This part holds a belt pulley's axle at the end of a linear module, at either end and on either hand; 600 are needed a year, in oil and metal dust. Taking the axle's middle as datum (x toward the beam, y along the axle, z up), it holds two 62 x 9 bearings with inner faces at y = ±9, each followed by a 2 mm retaining ring and a 4 mm cover, and offers on both sides a 62 H7 pilot, 3 deep, with four M5 on a 54 square. The beam is 40 high, milled to 39.6 wide at its end, starts at x = 35 with its top at z = 1, and has an 8 mm slot in each side at z = -19 and a tunnel 17 x 9 for the belt's lower run, with its middle at z = -27.5; a belt 12 wide and 2.7 thick runs into it with toothed faces at z = ±28 and pulls with up to 1.5 kN, while the machine's frame lies at z = -39 and must carry the beam alone.

One shape has to serve four corners, so it is symmetrical about the belt's middle plane. It is milled from 6061-T6 and black anodised, with the close fits masked.

The 62 mm bore runs right through, so bearings and pilots share one diameter and the pulley set enters from either side. The stack 18 + 2 + 4 + 3 gives a half width of 27 mm. Ring grooves of 65 x 2.15 are cut in the same set-up as the bore.

A pocket 39.7 wide and 18 deep straddles the beam with 0.1 mm of play, and a countersunk M5 screw through each cheek goes into the side slot. Between bore and pocket 4 mm remains, 2.5 at the ring grooves. The underside is 0.2 mm clear of the frame.

The upper belt way is 18 x 11. The lower one is 16 x 8, with a 1 mm funnel at the pocket floor so that the belt can be fed in blind.

The part in CadQuery (millimetres):

```python
"""Housing. One piece for both ends and both hands; the axle runs along y."""

import math
import cadquery as cq

AXLE_Z = 39
LEAD_IN, EDGE = 0.5, 0.3        # chamfers at the bore's ends; the pocket's lead-in
PITCH = {3: 0.5, 4: 0.7, 5: 0.8}
CLEAR = {3: 3.4, 4: 4.5, 5: 5.5}
SUNK_HEAD = {3: (6.72, 2), 5: (11.2, 3)}      # ISO 10642: across, key
PULLEY_W = 14
FLANGE_T = 1
SHIM_T = 1
BEARING_D = 62
BEARING_W = 9
BEARING_Y = PULLEY_W / 2 + FLANGE_T + SHIM_T                        # inner face
RING_Y = BEARING_Y + BEARING_W
RING_T = 2
GROOVE_D, GROOVE_W = 65, 2.15                                       # DIN 472 groove for 62
GROOVE_Y = RING_Y + RING_T / 2
HOUSING_FACE, HOUSING_END, HOUSING_W, HOUSING_H = 53, 36, 54, 77
HOUSING_END_R, HOUSING_FACE_R, HOUSING_EDGE = 10, 2, 0.6
HOUSING_LIFT = 0.2                                                  # so that the profile alone bears on the machine's frame
POCKET_W, POCKET_DEPTH, POCKET_R = 39.7, 18, 2.1                    # takes the profile's tenon
WINDOW_W, WINDOW_H, WINDOW_Z, WINDOW_DEPTH = 18, 11, 26, 48         # belt way above the axle
RETURN_W, RETURN_H, RETURN_Z, RETURN_FUNNEL = 16, 8, -27.5, 1       # belt way below it, level with the bore's floor
ADAPTER_SQUARE, ADAPTER_THREAD, ADAPTER_DRILL = 54, 8, 11           # 4 x M5 a side for a motor adapter, on the 62 H7 pilot
SIDE_SCREW_X = 9
BEAM = 40
SIDES = (-1, 1)


def four(x, y):
    """Four places, mirrored about both axes."""
    return [(a * x, b * y) for a in SIDES for b in SIDES]


def tapped_hole(d, thread, drill):
    """A blind thread, and the core hole below it."""
    core = (d - PITCH[d]) / 2
    point = core * math.tan(math.radians(90 - 118 / 2))             # 118 degree drill point
    return (
        cq.Workplane("XZ")
        .polyline([
            (0, 0), (d / 2, 0), (d / 2, -thread),
            (core, -thread), (core, -drill), (0, -drill - point),
        ])
        .close()
        .revolve(360, (0, 0), (0, 1))
        .val()
    )


ADAPTER_HOLES = four(ADAPTER_SQUARE / 2, ADAPTER_SQUARE / 2)
SIDE_SCREW = (HOUSING_FACE - SIDE_SCREW_X, BEAM / 2 - AXLE_Z)

housing = (
    cq.Workplane("XY", origin=((HOUSING_FACE - HOUSING_END) / 2, 0, (HOUSING_H + HOUSING_LIFT) / 2 - AXLE_Z))
    .box(HOUSING_FACE + HOUSING_END, HOUSING_W, HOUSING_H - HOUSING_LIFT)
    .edges("|Y and <X").fillet(HOUSING_END_R)
    .edges("|Y and >X").fillet(HOUSING_FACE_R)
    .faces("|Y").edges().chamfer(HOUSING_EDGE)
    .cut(cq.Workplane("XZ").circle(BEARING_D / 2).extrude(HOUSING_W / 2, both=True))
    .edges(cq.selectors.RadiusNthSelector(-1)).chamfer(LEAD_IN)
)
for s in SIDES:
    housing = housing.cut(
        cq.Workplane("XZ", origin=(0, s * GROOVE_Y, 0)).circle(GROOVE_D / 2).extrude(GROOVE_W / 2, both=True)
    )

# pocket for the profile, open below, with a lead-in
pocket = (
    cq.Workplane("YZ", origin=(HOUSING_FACE, 0, -AXLE_Z))
    .rect(POCKET_W, 2 * BEAM)
    .extrude(-POCKET_DEPTH)
    .edges("|X").fillet(POCKET_R)
)
lead_in = (
    cq.Workplane("YZ", origin=(HOUSING_FACE - EDGE, 0, -AXLE_Z))
    .rect(POCKET_W + 2 * EDGE, 2 * (BEAM + EDGE))
    .extrude(2 * EDGE)
    .edges("|X").fillet(POCKET_R + EDGE)
    .faces("<X").edges().chamfer(EDGE)
)
housing = housing.cut(pocket).cut(lead_in)

# belt ways; a funnel leads from the profile's tunnel into the lower one
window = (
    cq.Workplane("YZ", origin=(HOUSING_FACE, 0, WINDOW_Z))
    .slot2D(WINDOW_W, WINDOW_H)
    .extrude(-WINDOW_DEPTH)
)
belt_return = (
    cq.Workplane("YZ", origin=(HOUSING_FACE, 0, RETURN_Z))
    .slot2D(RETURN_W, RETURN_H)
    .extrude(-WINDOW_DEPTH)
)
pocket_floor = HOUSING_FACE - POCKET_DEPTH
housing = (
    housing.cut(window).cut(belt_return)
    .edges(cq.selectors.BoxSelector(
        (pocket_floor - 0.1, -RETURN_W, RETURN_Z - RETURN_H),
        (pocket_floor + 0.1, RETURN_W, RETURN_Z + RETURN_H),
    ))
    .chamfer(RETURN_FUNNEL)
)

adapter_hole = tapped_hole(5, ADAPTER_THREAD, ADAPTER_DRILL)
for s in SIDES:
    side = cq.Plane((0, s * HOUSING_W / 2, 0), (1, 0, 0), (0, s, 0))
    screw = cq.Plane((SIDE_SCREW[0], s * HOUSING_W / 2, SIDE_SCREW[1]), (1, 0, 0), (0, s, 0))
    housing = (
        housing.copyWorkplane(cq.Workplane(side))
        .pushPoints(ADAPTER_HOLES)
        .cutEach(lambda loc: adapter_hole.moved(loc), True)
    )
    housing = (
        housing.copyWorkplane(cq.Workplane(screw))
        .cskHole(CLEAR[5], SUNK_HEAD[5][0], 90, HOUSING_W / 2)
    )

result = housing
```
